- Function: drives a toy quadcopter's rotor at 1/6.22 of the motor's speed.
- Datum: its own axis and lower face.
- Pinion: 9 teeth, module 0.3, 20 degrees, profile shift 0.4, tip radius 1.755 mm, from -0.7 to 2.8. Centres 9.9 mm apart, drifting between 9.8 and 10.0 as their holder takes up damp and heat.
- Shaft: knurled foot of 1.6 mm, 3.8 mm long up to a shoulder.
- A bronze bush starts at 4.1; lift of 0.37 N pulls the gear against it.
- Opening around it: radius 10.1 mm.
- Peak torque 8 N mm, up to 5,500 rpm, no grease, dust.
- 1,200,000 a year.

The ratio and the pinion fix 56 teeth at module 0.3. Acetal runs dry with little wear and hardly swells, and moulding makes all the teeth at once.

The drifting centres are the real problem. At 10.0 mm, teeth with an ordinary addendum of 1.0 module have a contact ratio of 0.98, so the drive would be interrupted. I lengthen them to 1.2 modules, 17.5 mm across, and get 1.13. The teeth are 0.06 mm thinner than standard, so that some backlash is left at 9.8 mm.

The tooth force is 8 / 8.4 = 0.95 N, which at the tip of a tooth with a 2.4 mm face gives about 5 MPa at the root. Behind the teeth the rim and the web are both about 0.9 mm, so the gear cools evenly, and five holes lighten the web.

The hub is 3.8 mm tall, for the whole knurl. Its 1.52 mm bore is 0.08 mm tight, since the press fit also carries the lift.

The model, in FreeCAD:

```python
"""Main gear."""

import math
import FreeCAD as App
import Part
from FreeCAD import Vector

MODULE = 0.3
GEAR_TEETH = 56
GEAR_THINNING = 0.06
GEAR_DEPTHS = (1.2, 1.25)
GEAR_W = 2.4
GEAR_WEB = 0.9
GEAR_RIM_R = 7.1
GEAR_HUB_D = 3.8
GEAR_HUB_H = 3.8
GEAR_HOLES, GEAR_HOLE_R, GEAR_HOLE_CORNER = 5, 4.6, 1
KNURL_D = 1.6
KNURL_PRESS = 0.08


def tan(degrees):
    return math.tan(math.radians(degrees))


def involute_teeth(count, thinning, addendum, dedendum):
    """A 20 degree spur gear's outline, with one tooth on +x."""
    pitch, pressure = MODULE * count / 2, math.radians(20)
    base, root, tip = pitch * math.cos(pressure), pitch - MODULE * dedendum, pitch + MODULE * addendum
    involute = lambda r: math.tan(math.acos(base / r)) - math.acos(base / r)
    thick = MODULE * math.pi / 2 - thinning
    half = lambda r: thick / (2 * pitch) + involute(pitch) - involute(r)

    def at(r, side, tooth):
        a = 2 * math.pi * tooth / count + side * half(r)
        return Vector(r * math.cos(a), r * math.sin(a), 0)

    edges = []
    for k in range(count):
        edges += [
            Part.Arc(at(root, -1, k), at((root + tip) / 2, -1, k), at(tip, -1, k)).toShape(),
            Part.LineSegment(at(tip, -1, k), at(tip, 1, k)).toShape(),
            Part.Arc(at(tip, 1, k), at((root + tip) / 2, 1, k), at(root, 1, k)).toShape(),
            Part.LineSegment(at(root, 1, k), at(root, -1, k + 1)).toShape(),
        ]
    return Part.Face(Part.Wire(edges))


gear = involute_teeth(GEAR_TEETH, GEAR_THINNING, *GEAR_DEPTHS).extrude(Vector(0, 0, GEAR_W))

depth = GEAR_W - GEAR_WEB
gear = gear.cut(Part.makeCone(GEAR_RIM_R, GEAR_RIM_R + depth * tan(3), depth, Vector(0, 0, GEAR_WEB)))

hub_r, hub_h = (GEAR_HUB_D - 0.2) / 2, GEAR_HUB_H - GEAR_WEB
hub = Part.makeCone(hub_r + hub_h * tan(2), hub_r, hub_h, Vector(0, 0, GEAR_WEB))
gear = gear.fuse(hub).removeSplitter()

# pear-shaped, pointing at the hub
corners = [Vector(GEAR_HOLE_R + x, y, 0) for x, y in ((-3, 0), (1.4, -2.1), (1.4, 2.1))]
hole = Part.Face(Part.makePolygon(corners + corners[:1])).extrude(Vector(0, 0, GEAR_W))
hole = hole.makeFillet(GEAR_HOLE_CORNER, [e for e in hole.Edges if e.BoundBox.ZLength > GEAR_W / 2])
holes = [hole.rotated(Vector(0, 0, 0), Vector(0, 0, 1), 360 * k / GEAR_HOLES) for k in range(GEAR_HOLES)]
gear = gear.cut(holes)

gear = gear.cut(Part.makeCylinder((KNURL_D - KNURL_PRESS) / 2, GEAR_HUB_H))
top = [e for e in gear.Edges if e.CenterOfMass.z > GEAR_HUB_H - 0.01]
gear = gear.makeChamfer(0.08, [min(top, key=lambda e: e.Length)])

result = gear
Part.show(result)
```
